- The moving half of a painting robot's last-resort swing stop. If the control fails, it hits a pin in the base and must outlast it.
- Datum: the turret's underside, 168 mm from the swing axis.
- Seat: a hole 40 mm across and 40 mm deep, upward into as-cast aluminium.
- The pin stands 177 mm from the swing axis and wears a cap 36 mm across. Its top is 2 mm below the datum face. Contact must come when the two centre lines are 9.5° apart, from either side.
- Blow: up to 26 kN sideways, until the pin has bent.
- For setting zero, the same flank is brought against an 8 mm gauge pin.
- Free height under the turret: 23 mm. Behind the base a box lid stands in the dog's way round, 185.8 mm from the swing axis.
- It must be replaceable. 200 a year.

The soft casting, not the dog, is the weak side. The blow lands about 8 mm below the face, so on a shank 40 mm across and 40 mm long the pressure at the mouth is 16 + 68 ≈ 85 MPa. A 25 mm shank would give 135 MPa. So the shank fills the hole, with 0.06 mm left for retaining compound.

The blade is 14 mm high, which overlaps the pin by 12 mm and stays 9 mm off the base. Its width follows from the stopping angle: 177 × sin 9.5° − 18 = 11 mm each side, so 22 mm. Radially it is 30 mm long. That fits within the round bar, and passes the box lid with about 2.5 mm to spare.

Bending at its root is 26 kN × 8 mm / 2,420 mm³ = 86 MPa. Quenched and tempered 42CrMo4 hardly notices, and keeps flat flanks for the gauge. The dog is turned and ground, and the blade milled. An M8 thread in the end lets a puller draw it, but only with the turret off the base: the dog is 40 + 14 = 54 mm long, and just 23 mm is free below the turret.

The part in build123d (millimetres):

```python
"""Swing dog, drawn upside down: z = 0 is the turret's underside, +z points down, and +x away from the swing axis."""

import math
from typing import NamedTuple
from build123d import *

class Holes(NamedTuple):
    """Like holes in a face; the plane's z points out of it. kind: drill, counterbore, tap or ream. sink: a counterbore's diameter and depth."""
    plane: Plane
    spots: list
    d: float
    depth: float
    kind: str = "drill"
    through: bool = True
    sink: tuple = (0, 0)


class Seat(NamedTuple):
    """A round machined face or bore. core: the diameter that is open already. lead: the chamfer at the mouth of a fit."""
    plane: Plane
    d: float
    depth: float = 0
    core: float = 0
    lead: float = 0


class Flat(NamedTuple):
    """A machined face within an outline."""
    plane: Plane
    corners: list


class Slot(NamedTuple):
    """A milled slot that lies along the plane's x."""
    plane: Plane
    length: float
    width: float
    depth: float


def oblong(x0, x1, y0, y1, r=0):
    return [(x0, y0, r), (x1, y0, r), (x1, y1, r), (x0, y1, r)]


def above(z, x=0, y=0):
    return Plane((x, y, z), (1, 0, 0), (0, 0, 1))


def tapped(plane, spots, size, depth, through=False):
    return Holes(plane, spots, size, depth, "tap", through)


PITCH = {3: 0.5, 4: 0.7, 5: 0.8, 6: 1, 8: 1.25, 10: 1.5, 16: 2}
STOCK = 3
SLIP = 0.04
BOND = 0.02  # the gap for retaining compound, off a shaft or on a seat
DOG_SHANK = 40
SWING_DOG_D = 40
SWING_BLADE = oblong(-15, 15, -11, 11, 2)
SWING_BLADE_HEIGHT = 14


def puller_thread(z):
    return [tapped(above(z), [(0, 0)], 8, 12)]


SWING_DOG_FIT = SWING_DOG_D - SLIP - BOND
SWING_DOG = [(0, -DOG_SHANK), (SWING_DOG_FIT / 2, -DOG_SHANK, -1), (SWING_DOG_FIT / 2, SWING_BLADE_HEIGHT, -1), (0, SWING_BLADE_HEIGHT)]


def rounded(corners):
    """Each corner (x, y, radius) as (entry, middle, exit) of its arc. A negative radius is a chamfer; that and a sharp corner have no middle."""
    out = []
    for k, corner in enumerate(corners):
        here, radius = Vector(corner[:2]), corner[2] if len(corner) > 2 else 0
        back, ahead = ((Vector(corners[j % len(corners)][:2]) - here).normalized() for j in (k - 1, k + 1))
        if radius > 0:
            half = math.radians(back.get_angle(ahead)) / 2
            leg, middle = radius / math.tan(half), here + (back + ahead).normalized() * (radius / math.sin(half) - radius)
        else:
            leg, middle = -radius, None
        out.append((here + back * leg, middle, here + ahead * leg))
    return out


def outline(corners):
    """The face within corners (x, y) or (x, y, radius)."""
    turns, edges = rounded(corners), []
    for (entry, middle, leave), (following, _, _) in zip(turns, turns[1:] + turns[:1]):
        if middle is not None:
            edges.append(Edge.make_three_point_arc(entry, middle, leave))
        elif (leave - entry).length > 1e-6:
            edges.append(Edge.make_line(entry, leave))
        if (following - leave).length > 1e-6:
            edges.append(Edge.make_line(leave, following))
    face = Face(Wire(edges))
    return face if face.normal_at().Z > 0 else outline(corners[::-1])


def prism(plane, corners, amount, mode=Mode.ADD, taper=0):
    extrude(plane * outline(corners), amount, taper=taper, mode=mode)


def turn(profile, plane=Plane.XY, mode=Mode.ADD, arc=360):
    """Revolves corners (radius, z) about the plane's z."""
    revolve(plane.location * (Plane.XZ * outline(profile)), Axis(plane.origin, plane.z_dir), arc, mode=mode)


def hole_profile(holes):
    r, (sink_d, sunk) = holes.d / 2, holes.sink
    mouth = [(0, 1), (sink_d / 2, 1), (sink_d / 2, -sunk), (r, -sunk)] if sunk else [(0, 1), (r, 1)]
    if holes.kind == "tap" and not holes.through:
        core, end = (holes.d - PITCH[holes.d]) / 2, holes.depth + 2 * PITCH[holes.d]
        return mouth + [(r, -holes.depth), (core, -holes.depth), (core, -end), (0, -end - 0.36 * core)]
    end = holes.depth + 0.5 * holes.through
    return mouth + [(r, -end), (0, -end)]


def cutters(cut):
    if isinstance(cut, Flat):
        return [Solid.extrude(cut.plane * outline(cut.corners), cut.plane.z_dir * 2 * STOCK)]
    if isinstance(cut, Slot):
        x, r = cut.length / 2, cut.width / 2
        return [Solid.extrude(cut.plane.offset(1) * outline(oblong(-x, x, -r, r, r)), cut.plane.z_dir * -(cut.depth + 1))]
    if isinstance(cut, Seat):
        r = cut.d / 2
        mouth = [(r + cut.lead, 2 * STOCK), (r + cut.lead, 0), (r, -cut.lead)] if cut.lead else [(r, 2 * STOCK)]
        profile, spots = [(0, 2 * STOCK), *mouth, (r, -cut.depth), (0, -cut.depth)], [(0, 0)]
    else:
        profile, spots = hole_profile(cut), cut.spots
    tool = Solid.revolve(Plane.XZ * outline(profile), 360, Axis.Z)
    return [place * tool for place in places(cut.plane, spots)]


def machine(cuts):
    """Cuts faces and seats, and then holes and slots, from the part that is being built."""
    for kinds in ((Flat, Seat), (Holes, Slot)):
        if tools := [tool for cut in cuts if isinstance(cut, kinds) for tool in cutters(cut)]:
            add(tools, mode=Mode.SUBTRACT)


def places(plane, spots):
    return [plane.location * Pos(x, y) for x, y in spots]


with BuildPart() as dog:
    turn(SWING_DOG)
    split(bisect_by=Plane.XY, keep=Keep.BOTTOM)
    prism(Plane.XY, SWING_BLADE, SWING_BLADE_HEIGHT)
    machine(puller_thread(SWING_BLADE_HEIGHT))

result = dog.part
```
